- This seal keeps rain and dust (IP54) out of the joint between a charger's ceiling and its removable canopy. It stays outdoors at -25 to +45 °C.
- Datum: the cabinet's centre. The ceiling is 910 mm square with a hatch of 640 x 836 mm, the longer side from front to back.
- The canopy presses with a flat flange, from 2 to 35 mm inside the outline of a 910 mm square with 105 mm cut off each corner.
- Four posts set the gap between ceiling and flange at 5 mm. Both are welded sheet metal, so allow about 1 mm of unevenness.
- Four roof bolts, beside ribs, provide all the closing force. Keep it near 500 N each.
- The canopy comes off for service, and the seal must stay on the ceiling.
- Yearly need: 500.

The gap is fixed at 5 mm but uneven by about 1 mm, so the seal needs depth and softness. It is a ring of closed-cell EPDM sponge, 8 mm thick, which stands weather and soaks up hardly any water.

- **Thickness:** at 5 mm it is squeezed by 3 / 8 = 37.5%. Where the gap opens to 6 mm, 25% remains. A 4 mm sponge in a 2.5 mm gap starts at the same 37.5%, but 1 mm more would leave 12.5%.
- **Width:** 12 mm. With an estimated 50 kPa, 3.27 m x 12 mm pushes with 2.0 kN, or 490 N per bolt. Twice the width would double that.
- **Position:** 12 to 24 mm inside the flange's outline. It lies wholly on the flat flange and leaves 13 mm of ceiling before the hatch at front and back.
- **One piece:** die cut as a closed eight-sided ring, so there is no joint to leak. It is glued to the ceiling.

CAD program (FreeCAD, mm):

```python
"""Canopy gasket."""

import math
import FreeCAD as App
import Part
from FreeCAD import Vector

WIDTH = 910
CANOPY_CUT = 105
CANOPY_GASKET = 8
CANOPY_GASKET_W = 12


def octagon(width, cut, inset=0):
    """A square with cut corners, counter-clockwise from the front left."""
    a, b = width / 2 - inset, width / 2 - cut - inset * math.tan(math.pi / 8)
    return [(-b, -a), (b, -a), (a, -b), (a, b), (b, a), (-b, a), (-a, b), (-a, -b)]


def outline(points):
    corners = [Vector(x, y, 0) for x, y in points]
    return Part.Face(Part.makePolygon(corners + corners[:1]))


outer, inner = (outline(octagon(WIDTH, CANOPY_CUT, k * CANOPY_GASKET_W)) for k in (1, 2))
up = Vector(0, 0, CANOPY_GASKET)
gasket = outer.extrude(up).cut(inner.extrude(up))

result = gasket
Part.show(result)
```
